Job: turn at 23 rpm in a ball feeder and push 40 mm balls up a pipe, one per quarter turn. The pushing is done by four close-wound springs, 8 mm outside, 1.6 mm wire, 40 mm long, standing out radially to a radius of 51 mm. You provide what holds and drives them.

Along the axis, zero is the middle of the balls' path and plus is toward the motor.
- Motor shaft: 6 mm with a flat at 5.5, its end at +8.8, tapped M3. The chamber's rear wall is at +21.8. Peak torque 1 N m.
- Strippers leave an 11 mm slot for the fingers.
- In front, two open springs (7 mm outside, 1.2 mm wire) stir the heap. They start at −29, 6 mm either side of the axis, and lean out 25°.

The springs must go on without fasteners. The rotor must come off from the front. Quantity 10,000 a year.

Springs without fasteners means pegs that their end coils grip. The fingers' bore is 8 − 2 x 1.6 = 4.8 mm, so each peg is 4.9 mm for its first 5 mm outside the hub. Then it slims to 4.6 mm and runs on to a radius of 32 mm. There it backs the spring's inner half, while the outer half can bend away from a jammed ball.

The hub is 22 mm square with rounded corners and 9 mm thick. It is hollowed from behind, with a spoke left behind each finger.

A boss with a D-shaped bore takes the motor's torque on the flat. An M3 screw in the shaft's end holds the rotor, reached from the front through a 6.2 mm well in the stem. The stem forks into two 4.7 mm pegs, leaning 25°, for the stirring springs.

Glass-filled nylon, injection moulded, gives stiff pegs. Two slides form the fork.

The part in CadQuery (millimetres):

```python
"""Feed rotor."""

import math
import cadquery as cq

WALL, DRAFT, DEEP_DRAFT = 2.5, 1.0, 0.6
CLEAR = 3.2
BORE = 43.6  # ball way
ROTOR_R = 51
ROTOR_T = 9
ROTOR_HUB = 11
FINGER_D, FINGER_WIRE, FINGER_GRIP, FINGER_PEG, FINGER_ANGLES = 8, 1.6, 5, 21, range(0, 360, 90)
GEARMOTOR_Y = 27.3
GEARMOTOR_SHAFT = 18.5
ROTOR_SEAT = GEARMOTOR_Y - GEARMOTOR_SHAFT
STIRRER_R = 6
STIRRER_D = 7
STIRRER_WIRE = 1.2
STIRRER_Y = -29
STIRRER_LEAN, STIRRER_GRIP, STIRRER_PEG, ROTOR_BOSS_D = 25, 4, 7, 10.5


def slope(degrees):
    return math.tan(math.radians(degrees))


def peg(d, root, tip):
    """A boss or a cored hole along y from root to tip, d across at its tip."""
    length = tip - root
    cone = cq.Solid.makeCone(d / 2 + length * slope(DEEP_DRAFT), d / 2, length, cq.Vector(0, root, 0), cq.Vector(0, 1, 0))
    return cq.Workplane(obj=cone)


def turned(corners):
    """The profile (radius, z) revolved about z."""
    return cq.Workplane("XZ").polyline(corners).close().revolve(360, (0, 0, 0), (0, 1, 0))


def d_section(plane, grow=0):
    """6 mm shaft with a flat at 5.5."""
    r, flat = 3 + grow, 2.5 + grow
    half = math.sqrt(r**2 - flat**2)
    return plane.moveTo(half, flat).threePointArc((0, -r), (-half, flat)).close()


def rotor_hub(inset):
    side = 2 * (ROTOR_HUB - inset)
    return cq.Sketch().rect(side, side).vertices().fillet(7 - inset)


def rotor_cores():
    """They hollow the hub from behind, and leave a spoke behind each finger."""
    pockets = (
        cq.Workplane("XZ", origin=(0, ROTOR_T / 2, 0))
        .placeSketch(rotor_hub(2))
        .extrude(ROTOR_T - WALL, taper=DRAFT)
        .cut(peg(10.8, -ROTOR_T, ROTOR_T))
    )
    spokes = cq.Workplane("ZX", origin=(0, -ROTOR_T / 2, 0)).rect(2 * ROTOR_HUB, 3.6).extrude(ROTOR_T + 1, taper=DEEP_DRAFT)
    return pockets.cut(spokes).cut(spokes.rotate((0, 0, 0), (0, 1, 0), 90))


half, end = ROTOR_T / 2, BORE / 2 - 1
rotor = (
    cq.Workplane("XZ")
    .placeSketch(rotor_hub(0))
    .extrude(half, taper=DRAFT)
    .mirror("XZ", union=True)
    .union(peg(ROTOR_BOSS_D, 0, end))
)

# the room in front of the hub, on both sides of the plane in which the stirring springs lean
low = STIRRER_Y - STIRRER_PEG - 3
slide = (
    cq.Workplane("XY")
    .moveTo(0, (low - half) / 2)
    .rect(2 * (ROTOR_HUB + 1), -half - low)
    .extrude(2 * ROTOR_R, taper=-DEEP_DRAFT)
)
rotor = rotor.cut(slide).cut(slide.mirror("XY"))

# each finger's first coils grip its peg, which then tapers to a round tip
r, grip, tip = FINGER_D / 2 - FINGER_WIRE, ROTOR_HUB + FINGER_GRIP, ROTOR_HUB + FINGER_PEG
finger_peg = (
    turned([(0, ROTOR_HUB - 1), (r + 0.05, ROTOR_HUB - 1), (r + 0.05, grip), (r - 0.03, grip + 1), (r - 0.1, tip), (0, tip)])
    .faces(">Z")
    .edges()
    .fillet(1)
)
for angle in FINGER_ANGLES:
    rotor = rotor.union(finger_peg.rotate((0, 0, 0), (0, 1, 0), angle))

# a stem reaches out of the chamber and forks into the pegs of the stirring springs, whose end coils open over them
r, seat, fork = STIRRER_D / 2 - STIRRER_WIRE, STIRRER_D / 2, -STIRRER_R / math.sin(math.radians(STIRRER_LEAN))
branch = turned(
    [(0, fork), (seat, fork), (seat, 0), (r + 0.07, 0), (r + 0.07, STIRRER_GRIP), (r - 0.4, STIRRER_PEG), (0, STIRRER_PEG)]
).rotate((0, 0, 0), (1, 0, 0), 90)
rotor = rotor.union(cq.Workplane("XZ").circle(ROTOR_BOSS_D / 2).extrude(-STIRRER_Y - 2))
for s in (-1, 1):
    rotor = rotor.union(branch.rotate((0, 0, 0), (0, 0, 1), s * STIRRER_LEAN).translate((s * STIRRER_R, STIRRER_Y, 0)))

# the flat of the D-bore drives it; a screw draws its floor against the end of the shaft
depth = end - ROTOR_SEAT
d_bore = d_section(cq.Workplane("XZ", origin=(0, end, 0)), 0.03 + depth * slope(DEEP_DRAFT)).extrude(depth, taper=DEEP_DRAFT)
rotor = (
    rotor.cut(d_bore)
    .cut(peg(6.2, STIRRER_Y - 2 * STIRRER_PEG, ROTOR_SEAT - WALL))
    .cut(cq.Workplane("ZX").circle(CLEAR / 2).extrude(end))
    .cut(rotor_cores())
)

result = rotor
```
